A small cleaning robot of about 1.5 kg drives on two wheels over wood, tiles and short rugs, and climbs 7 mm sills. This tyre gives each wheel its grip. It fits a rigid hub 50 mm in diameter and 16 mm wide, which has six evenly spaced keys round the middle of its rim, each 0.7 mm high, 8 mm long round the rim and 3 mm wide; over the tread it must measure about 56 mm, since the robot's speed and ground clearance depend on it, inside a floor opening 18.4 mm wide. The drive can give 0.3 N m for a moment, the tyre must neither creep round nor walk off, and 200,000 are needed a year.

Grip on a sill's edge matters most here, so the tyre is soft: TPE of 60 Shore A, injection moulded and stripped off its core over the key pockets.

The bore is 49.4 mm, which stretches the tyre by 1.2 % on the hub. Stretch alone might let it creep, so six pockets take the hub's keys with 0.1 mm to spare on each side. At 0.3 N m they share 300 / 25 = 12 N, only 2 N each.

The band is 3.3 mm thick. Each side has 24 grooves, 2.6 mm wide and 1.2 mm deep, which leave lugs of about 4.7 mm to catch an edge. The two rows are staggered by half a pitch, so one row has a lug where the other has a groove. Each row's grooves open to its own side, so the mould parts between the rows and needs no slides. Over a key pocket at least 1.4 mm of material remains under a groove.

The part in CadQuery (millimetres):

```python
"""Tyre."""

import cadquery as cq

DRAFT = 1
WHEEL_D, HUB_D, WHEEL_W, WHEEL_X = 56, 50, 16, 106
ARM_X = 78.6
TREAD_LUGS, TYRE_STRETCH, TYRE_KEYS, TYRE_KEY = 24, 0.6, 6, (0.7, 8, 3)  # a key: high, long, wide


def wheel_faces():
    """The inner face, the middle and the outer face of a wheel, from its motor's face."""
    return [WHEEL_X + k * WHEEL_W / 2 - ARM_X for k in (-1, 0, 1)]


def tyre_keys(radius, grow=0):
    """The keys on a hub's rim, which keep the tyre from slipping round or off."""
    (high, length, width), middle = TYRE_KEY, wheel_faces()[1]
    rim = cq.Workplane("XY", origin=(0, 0, middle)).circle(radius + high).extrude(width, both=True)
    return (
        cq.Workplane("XY", origin=(0, 0, middle - width / 2 - grow))
        .polarArray(radius + 0.4, 0, 360, TYRE_KEYS)
        .rect(3.2, length + 2 * grow)
        .extrude(width + 2 * grow)
        .intersect(rim)
    )


inner, middle, outer = wheel_faces()
tyre = (
    cq.Workplane("XY", origin=(0, 0, inner))
    .circle(WHEEL_D / 2)
    .circle((HUB_D - TYRE_STRETCH) / 2)
    .extrude(WHEEL_W)
    .cut(tyre_keys((HUB_D - TYRE_STRETCH) / 2, 0.1))
)
for row, edge in enumerate((inner, outer)):
    grooves = (
        cq.Workplane("XY", origin=(0, 0, edge))
        .polarArray(WHEEL_D / 2, row * 180 / TREAD_LUGS, 360, TREAD_LUGS)
        .rect(2.4, 2.6)
        .extrude(middle - edge, taper=DRAFT)
    )
    tyre = tyre.cut(grooves)

result = tyre
```
